- This plate closes a drone hub from above and carries the flight controller's deck.
- Positions are from the hub centre and repeat in all four quadrants.
- Below it, with their tops against its underside:
  - arm hinges, M3 screws at (31, 32);
  - arm clips, M2.5 screws at (62.1, 49.7), (68.5, 43.3), (27.2, 65.2) and (18.3, 66.7).
- Above it: four M3 spacers at (22.5, 22.5).
- With the plate fitted, a straight 2 mm hex key must still reach screws on the floor below at (0, 30.75) and (0, 49).
- Signal leads rise from the hub to the controller on all sides.
- Load: at full thrust each arm pushes up with 118 N at (55.4, 56.4).
- Used outdoors, near live wiring; mass matters.
- 3,000 a year.

The arms press up near the corners, so the material belongs there and the middle can be opened. I use 2 mm FR4, routed: it insulates, and a flat part needs no tooling.

The outline measures 145 x 143 mm over four ears that cover the clips. Between the ears, the X ends step back to x = ±60.

An eight-sided window, 38 mm across, saves weight inside the spacer pattern. Around it lie four slots 9.5 mm wide and about 39 mm long, one on each side, for the signal leads. They are centred 30.75 mm out, so the two on the Y axis also let the key down to the inner floor screws. Separate 3.2 mm holes at y = ±49 serve the outer ones.

Inside corners of the openings have a 3 mm radius, which suits the router and avoids sharp notches.

The part in FreeCAD (millimetres):

```python
"""Top plate."""

import FreeCAD as App
import Part
from FreeCAD import Vector
from math import cos, radians, sin, tan

PLATE_T = 2
M25_HOLE, M3_HOLE = 2.7, 3.2
CORNER_R = 1.5  # inside corners that the router leaves
ARM_PIVOT = (31, 32)
ARM_OPEN, ARM_PARKED = 45, 80  # from X
FLIGHT_CLIP_AT, PARKING_CLIP_AT = 34.5, 32  # from the pivot
CLIP_SCREWS = (9.5, 18.5)  # behind the arm's axis
HUB_X, HUB_Y = 72.5, 71.5
HUB_SIDE_X = 47.5  # where the cut corners begin
EAR_Y, EAR_R = 38, 5
TOP_END_X, TOP_END_Y = 60, 30.5
HUB_SLOT_AT, HUB_SLOT_W, HUB_SLOT_L, HUB_SLOT_FLAT = 30.75, 9.5, 41, 32
HUB_SLOT_R = 3
HUB_WINDOW, HUB_WINDOW_CUT = 38, 10  # under the flight controller's deck
KEY_HOLE_Y = 49  # over the outer floor screw
BOARD_PITCH = 45  # the 45 x 45 M3 pattern of flight boards
QUADRANTS = [(1, 1), (-1, 1), (-1, -1), (1, -1)]


def four(x, y):
    """A point and its mirror images in X and Y."""
    return [(sx * x, sy * y) for sx, sy in QUADRANTS]


def along(origin, angle, ahead, left=0):
    """The point so far ahead of and to the left of origin, looking along angle."""
    c, s = cos(radians(angle)), sin(radians(angle))
    return origin[0] + ahead * c - left * s, origin[1] + ahead * s + left * c


def rounded(corners):
    """A face through corners (x, y, radius), given anticlockwise."""
    points = [Vector(x, y, 0) for x, y, _ in corners]
    arcs = []
    for i, (_, _, radius) in enumerate(corners):
        point = points[i]
        back = (points[i - 1] - point).normalize()
        ahead = (points[(i + 1) % len(points)] - point).normalize()
        half_angle = back.getAngle(ahead) / 2
        reach = radius / tan(half_angle)
        middle = point + (back + ahead).normalize() * (radius / sin(half_angle) - radius)
        arcs.append((point + back * reach, middle, point + ahead * reach))
    edges = []
    for i, arc in enumerate(arcs):
        edges.append(Part.Arc(*arc).toShape())
        edges.append(Part.LineSegment(arc[2], arcs[(i + 1) % len(arcs)][0]).toShape())
    return Part.Face(Part.Wire(edges))


def window(points, radius):
    """A routed opening with one radius in all corners."""
    return rounded([(x, y, radius) for x, y in points])


def all_round(quarter):
    """The corners of an outline that is symmetric in X and Y, from those of its first quarter."""
    half = quarter + [(-x, y, r) for x, y, r in reversed(quarter)]
    return half + [(-x, -y, r) for x, y, r in half]


HUB_CLIP_HOLES = [
    hole
    for back in CLIP_SCREWS
    for spot in (along(ARM_PIVOT, ARM_OPEN, FLIGHT_CLIP_AT, -back), along(ARM_PIVOT, ARM_PARKED, PARKING_CLIP_AT, back))
    for hole in four(*spot)
]
BOARD_HOLES = four(BOARD_PITCH / 2, BOARD_PITCH / 2)
HUB_CORNER = [(HUB_X, HUB_SIDE_X + HUB_Y - HUB_X, EAR_R), (HUB_SIDE_X, HUB_Y, EAR_R)]

up = Vector(0, 0, PLATE_T)
half_w, half_l, flat = HUB_SLOT_W / 2, HUB_SLOT_L / 2, HUB_SLOT_FLAT / 2
slot = window([(0, -half_l), (half_w, -flat), (half_w, flat), (0, half_l), (-half_w, flat), (-half_w, -flat)], HUB_SLOT_R)
side, cut = HUB_WINDOW / 2, HUB_WINDOW / 2 - HUB_WINDOW_CUT
middle = rounded(all_round([(side, cut, HUB_SLOT_R), (cut, side, HUB_SLOT_R)]))
outline = rounded(all_round([(TOP_END_X, TOP_END_Y, CORNER_R), (HUB_X, EAR_Y, EAR_R), *HUB_CORNER]))

openings = [middle.extrude(up)]
hub_slot = slot.extrude(up).translated(Vector(HUB_SLOT_AT, 0, 0))
for angle in (0, 90, 180, 270):
    openings.append(hub_slot.rotated(Vector(0, 0, 0), Vector(0, 0, 1), angle))
for x, y in HUB_CLIP_HOLES:
    openings.append(Part.makeCylinder(M25_HOLE / 2, PLATE_T + 2, Vector(x, y, -1)))
for x, y in [*four(*ARM_PIVOT), *BOARD_HOLES, (0, KEY_HOLE_Y), (0, -KEY_HOLE_Y)]:
    openings.append(Part.makeCylinder(M3_HOLE / 2, PLATE_T + 2, Vector(x, y, -1)))

result = outline.extrude(up).cut(openings)
Part.show(result)
```
